- Stops a clutch lever rattling in its bracket: it sits on the lever and pushes against the bracket's cheek.
- Datum: axis of an M3 × 8 screw in the lever; z = 0 on the floor of a flat pocket.
- Pocket: 9.5 mm wide, running 31 mm along +x, then turning 38° toward -y for another 13 mm, where its floor ends at the lever's edge. Near the screw it widens toward -y.
- Cheek: a flat face at z = 3.2, or 3.3 once the lever has moved over. It does not cover the screw.
- The lever swings 28.8°. At every angle the cheek covers the pocket's full width from x = 30 on.
- Push wanted: 10 to 25 N when new, without scratching the cheek.
- The lever slides into its slot with this part already fitted.
- Outdoors; 12,000 a year.

A soft push from a gap of 3.2 mm calls for a long, thin spring. I mould one in acetal, which slides on the cheek without scratching it.

The leaf is 1.5 mm thick and arches over 35 mm, from the foot at x = 5 to a tip at x = 40 that slides freely on the floor. It rises by 1.4 mm, so its top stays at 2.9 mm, clear of the cheek.

Only a button touches. It stands at (31.5, -1.8), where the cheek always covers it, and its free top is at 3.75 mm. The cheek presses it down by 0.55 mm, or 0.45 once the lever has moved over. I estimate 17 N, to be tested. The button's sloping rim lets the cheek ride up as the lever slides in.

The eye is 3 mm thick, which leaves the screw 5 mm of thread. The broad foot lies in the wide part of the pocket.

The model, in CadQuery:

```python
"""Clip."""

import cadquery as cq

SLOT_Z = 9
POCKET_Z = 5.8
CLIP_T, CLIP_HOLE, CLIP_EYE_R, CLIP_EYE_T = 1.5, 3.3, 3.2, 3
CLIP = [(-4.3, -3, 4), (9, -8, 2.5), (13.5, -4.3, 4), (29.3, -4.3, 3), (38.3, -11.3, 1.5), (42.5, -5.9, 2),
        (31.5, 4.3, 4), (-4.3, 4.3, 4)]
CLIP_FOOT, CLIP_TIP, CLIP_RISE = 5, 40, 1.4
BUTTON, BUTTON_R, CLIP_PRESS = (31.5, -1.8), 2, 0.55  # free, it would stand so far into the cheek


def outline(corners, height):
    """A prism through corners (x, y, radius), anticlockwise."""
    prism = cq.Workplane("XY").polyline([c[:2] for c in corners]).close().extrude(height)
    for x, y, radius in corners:
        prism = prism.edges(cq.selectors.NearestToPointSelector((x, y, height / 2))).fillet(radius)
    return prism


def clip_underside():
    """All that lies under the clip, whose leaf arches up to press on the cheek."""
    return (
        cq.Workplane("XZ")
        .polyline([(CLIP_TIP, 0), (50, 0), (50, -15), (-20, -15), (-20, 0), (CLIP_FOOT, 0)])
        .threePointArc(((CLIP_FOOT + CLIP_TIP) / 2, CLIP_RISE), (CLIP_TIP, 0))
        .close()
        .extrude(20, both=True)
    )


button = cq.Solid.makeCone(
    BUTTON_R + 3, BUTTON_R, SLOT_Z + CLIP_PRESS - POCKET_Z - CLIP_T, cq.Vector(*BUTTON, CLIP_T)
)
eye = cq.Solid.makeCone(CLIP_EYE_R + 0.2, CLIP_EYE_R, CLIP_EYE_T - CLIP_T, cq.Vector(0, 0, CLIP_T))

clip = (
    clip_underside()
    .translate((0, 0, CLIP_T))
    .union(cq.Workplane(obj=button))
    .union(cq.Workplane(obj=eye))
    .intersect(outline(CLIP, 5))
    .cut(clip_underside())
    .cut(cq.Workplane("XY").circle(CLIP_HOLE / 2).extrude(5, both=True))
)

result = clip
```
